An upright shaft swings one leaf of a robot's lower cargo door through 87 degrees. It links two cranked steel arms, so that the leaf's top and bottom move together. Make 6,000 a year.

Heights from the cargo floor's upper face:
- floor bush, 6 mm bore, from −3 to +1, with a 1.6 mm thrust washer on it
- lower arm, 4 mm thick, from 4.5 to 8.5
- upper arm from 317 to 321
- gear hub from 321 to 331.4
- shelf's underside at 334, with a like bush whose flange hangs 1 mm below it

Arms and hub have 8 mm holes with one flat, 3 mm from the axis. The arms are permanently fixed. The shelf sinks a little under load, so leave at least 1 mm of end play at the top.

The drive gives 1.4 N m and slips at 3.5. The leaf's pins are 108 mm from the shaft.

The two arms must stay in line under 3.5 N m, so stiffness sets the diameter. A 10 mm body twists 3,500 × 308.5 / (80,000 × 982) = 0.014 rad if the lower arm takes everything, 1.5 mm at the leaf's pin.

The arms are welded on, hence S355. The shaft is turned at both ends, the flats are milled, and plating follows welding.

The 10 mm body is 308.5 mm long, and its shoulders set the arms' distance. Beyond them come 8 mm seats with a flat 3 mm from the axis: 5.9 mm below, and 14.4 above for arm and gear hub. Counted as a 7 mm round, the flatted seat sees 52 MPa.

The journals are 5.95 mm and 5.6 long, and reach through their bushes. The lower shoulder stands on the thrust washer; the upper one ends 1.6 mm short of its bush. Overall length is 340 mm.

The model, in FreeCAD:

```python
"""Lower door shaft, drawn upside down: z runs downward from its upper tip, which stands 337 mm over the cargo floor's upper face."""

import FreeCAD as App
import Part
from FreeCAD import Vector

FLOOR_Z, FLOOR_T, SHELF_Z, SHELF_T = 255, 6, 595, 4
ROOF_Z = 915
FLOOR_TOP = FLOOR_Z + FLOOR_T
SHELF_TOP = SHELF_Z + SHELF_T
LEAD_IN = 0.5
BUSH_FLANGE = 1
ARM_T = 4
ARM_RISE = 13
ARM_END_GAP = 4.5
ARM_Z = {"lower": (FLOOR_TOP + ARM_END_GAP, SHELF_Z - ARM_RISE - ARM_T), "upper": (SHELF_TOP + ARM_RISE, ROOF_Z - ARM_END_GAP - ARM_T)}
SHAFT_D = 10
SEAT_D = 8
SEAT_FLAT = 3
JOURNAL_D = 5.95
JOURNAL_L = 5.6
THRUST_WASHER = (12, 6.4, 1.6)  # ISO 7089 M6: each shaft stands on one, and has as much end play at its top
SHOULDER_RISE = BUSH_FLANGE + THRUST_WASHER[2]
GEAR_SEAT_L, IDLE_SEAT_L = ARM_RISE + ARM_T - SHOULDER_RISE, ARM_END_GAP + ARM_T - SHOULDER_RISE


def block(x0, x1, y0, y1, z0, z1):
    return Part.makeBox(abs(x1 - x0), abs(y1 - y0), abs(z1 - z0), Vector(min(x0, x1), min(y0, y1), min(z0, z1)))


def turned(outline):
    """A piece turned about z from its outline (radius, z), which begins and ends on the axis."""
    points = [Vector(r, 0, z) for r, z in outline]
    face = Part.Face(Part.makePolygon(points + points[:1]))
    return face.revolve(Vector(0, 0, 0), Vector(0, 0, 1), 360)


def shaft_length(level):
    low, high = ARM_Z[level]
    return high - low - ARM_T + GEAR_SEAT_L + IDLE_SEAT_L + 2 * JOURNAL_L


def shaft_end(journal, seat):
    """Journal and seat, from a shaft's tip to its shoulder (radius, depth)."""
    return [(JOURNAL_D / 2 - LEAD_IN, 0), (JOURNAL_D / 2, LEAD_IN), (JOURNAL_D / 2, journal), (SEAT_D / 2 - 0.3, journal), (SEAT_D / 2, journal + 0.3),
            (SEAT_D / 2, journal + seat), (SHAFT_D / 2, journal + seat)]


level = "lower"

length = shaft_length(level)
shaft = turned([(0, 0), *shaft_end(JOURNAL_L, GEAR_SEAT_L), *[(r, length - z) for r, z in shaft_end(JOURNAL_L, IDLE_SEAT_L)[::-1]], (0, length)])
shaft = shaft.cut([block(SEAT_FLAT, SHAFT_D, -SHAFT_D, SHAFT_D, *span) for span in ((0, JOURNAL_L + GEAR_SEAT_L), (length - JOURNAL_L - IDLE_SEAT_L, length))])

result = shaft.removeSplitter()
Part.show(result)
```
